People beside a robot should see its state from any side. Coloured lamps inside the wrist shine out through six windows in the aluminium housing, and your part goes over them on the outside. It should glow as one band rather than show six spots.

The housing's end is turned down to Ø81 over a height of 7 mm; above that it is Ø85, and the tool flange below is also Ø85. The windows run from 3.5 to 6.5 mm above the flange. Each spans about 48° of the outside, with 12° of metal between.

It must come flush with the Ø85 and help keep water out of the windows (IP54). It will be knocked by parts and hands, but carries nothing. 0 to 50 °C, 1,000 a year.

Clear plastic would show six bright windows with dark bars between. A diffusing polycarbonate softens the edges of the bars, and polycarbonate takes knocks that would crack acrylic.

A diffusing ring alone misses the single band. The 12° of metal is 8.5 mm wide and lies right behind a wall of under 2 mm, which spreads light sideways by little more than its own thickness; the middle of each bar, over 4 mm from a window, stays dark. So the housing's designer is asked to bevel both outer corners of each bar at 45°, at the height of the windows, until only 3 mm of its face is left at Ø81. That keeps 2 mm of metal round the flange's M3 screws, which sit in the bars.

The middle of each bar is then 1.5 mm from the open bevels, and the wall in front of it, 1.7 to 1.8 mm thick, spreads light that far from both sides. The light comes into the bevels at a slant, so the band is somewhat dimmer at the bars, but not broken. A ring turned from the same plastic, tried on a bevelled housing, shows how much dimmer before the mould is cut.

The ring is Ø85 outside and 81.2 inside. The gap all round the Ø81 seat, 0.1 at the foot and 0.2 at the top, is filled with clear silicone, which seals the windows, holds the ring and lets plastic and aluminium expand differently.

It is 6.9 high in a 7 mm space, so that the flange does not clamp it. This needs the seat turned to 7 +0.1/0 and the ring moulded to 6.9 ±0.05; a general tolerance of ±0.2 on the seat could use up the gap. The wall is 1.9 at the foot and 1.7 at the top: the taper lets it leave the mould, and the outside falls only 0.1 short of flush at its upper edge.

At 1,000 a year a small injection mould pays. The gate sits at the lower edge, below the windows, where its mark is not lit.

The model below is of the ring alone: the bevels and the seat's tolerance belong to the housing, and the silicone and the ring's own tolerance are not drawn.

The part in FreeCAD (millimetres):

```python
"""Light ring."""

import FreeCAD as App
import Part
from FreeCAD import Vector


class SMALL_SEAM:
    d = 85


LIGHT_HEIGHT = 7
LIGHT_WALL = 2

bore = SMALL_SEAM.d - 2 * LIGHT_WALL + 0.2
height = LIGHT_HEIGHT - 0.1
outside = Part.makeCone(SMALL_SEAM.d / 2, (SMALL_SEAM.d - 0.2) / 2, height)
inside = Part.makeCone(bore / 2, (bore + 0.2) / 2, height)

result = outside.cut(inside)
Part.show(result)
```
